Please design the seal between the body of a spraying drone and its canopy. It keeps out mist and hose water, and the canopy comes off for service.

The joint is flat. From the centre, the outline's corners in one quarter are (166, 37), (134, 59), (115, 125.3) and (51, 162.3) mm; mirror them for the other three. The body's rim covers 0.4 to 2.6 mm inside that outline, the canopy's edge 0 to 2 mm. Screw posts begin 6 mm inside it. Six M3 screws pull the canopy onto hard stops, which leave a gap of 2 mm at the rim. The canopy is thin plastic, so the seal mustn't push it up between screws. 5,000 a year.

The gap is fixed at 2 mm and the canopy is thin, so the seal has to close at a low force. Closed-cell foam does that and soaks up no water; solid rubber squeezed as far would lift the canopy between its screws.

I make it 3 mm thick, so the stops squeeze it by a third. The ring runs from 0.3 to 4.3 mm inside the outline. That covers the strip where rim and canopy overlap, keeps the edge from standing out, and stays clear of the posts. Its corners have a 2 mm radius. A flat ring of constant thickness is cut from sheet in one stroke of a steel-rule die. The sheet is self-adhesive on one side and the ring is stuck to the body's rim, because so limp a ring would otherwise slip off when the canopy is lifted.

The model, in FreeCAD:

```python
"""Canopy seal."""

import math
import FreeCAD as App
import Part
from FreeCAD import Vector


BODY_FACE, FACE_HALF = 166, 37  # centre to each arm face, and half of that face
BODY_NOTCH = (134, 59)
SEAL_T = 3
SEAL_EDGES = (0.3, 4.3)
SEAL_CORNER = 2


def polar(r, degrees):
    return r * math.cos(math.radians(degrees)), r * math.sin(math.radians(degrees))


def both_sides(half):
    """A closed outline from its right half, which runs upward."""
    return [*half, *((-x, y) for x, y in reversed(half) if x)]


def four_sides(quarter):
    """A closed outline, or a pattern, from its first quadrant."""
    return both_sides([*((x, -y) for x, y in reversed(quarter) if y), *quarter])


def inset(points, by):
    """An anticlockwise outline with every side moved inward."""
    corners = [Vector(x, y, 0) for x, y in points]
    sides = [(b - a).normalize() for a, b in zip(corners, corners[1:] + corners[:1])]
    normals = [Vector(-d.y, d.x, 0) for d in sides]
    return [p + (normals[k - 1] + normals[k]) * (by / (1 + normals[k - 1].dot(normals[k]))) for k, p in enumerate(corners)]


def outline(points, radius):
    """The face inside the points, with its corners rounded."""
    arcs = []
    for k, p in enumerate(points):
        back = (points[k - 1] - p).normalize()
        ahead = (points[(k + 1) % len(points)] - p).normalize()
        middle = (back + ahead).normalize()
        half_angle = math.acos(middle.dot(ahead))
        reach = radius / math.tan(half_angle)
        depth = radius / math.sin(half_angle) - radius
        arcs.append((p + back * reach, p + middle * depth, p + ahead * reach))
    edges = []
    for k, (start, mid, end) in enumerate(arcs):
        edges.append(Part.Arc(start, mid, end).toShape())
        edges.append(Part.LineSegment(end, arcs[(k + 1) % len(arcs)][0]).toShape())
    return Part.Face(Part.Wire(edges))


def body_plan():
    mid, along = Vector(*polar(BODY_FACE, 60), 0), Vector(*polar(FACE_HALF, 150), 0)
    low, high = mid - along, mid + along
    return four_sides([(BODY_FACE, FACE_HALF), BODY_NOTCH, (low.x, low.y), (high.x, high.y)])


seal = outline(inset(body_plan(), SEAL_EDGES[0]), SEAL_CORNER).extrude(Vector(0, 0, SEAL_T))
seal = seal.cut(outline(inset(body_plan(), SEAL_EDGES[1]), SEAL_CORNER).extrude(Vector(0, 0, SEAL_T)))

result = seal
Part.show(result)
```
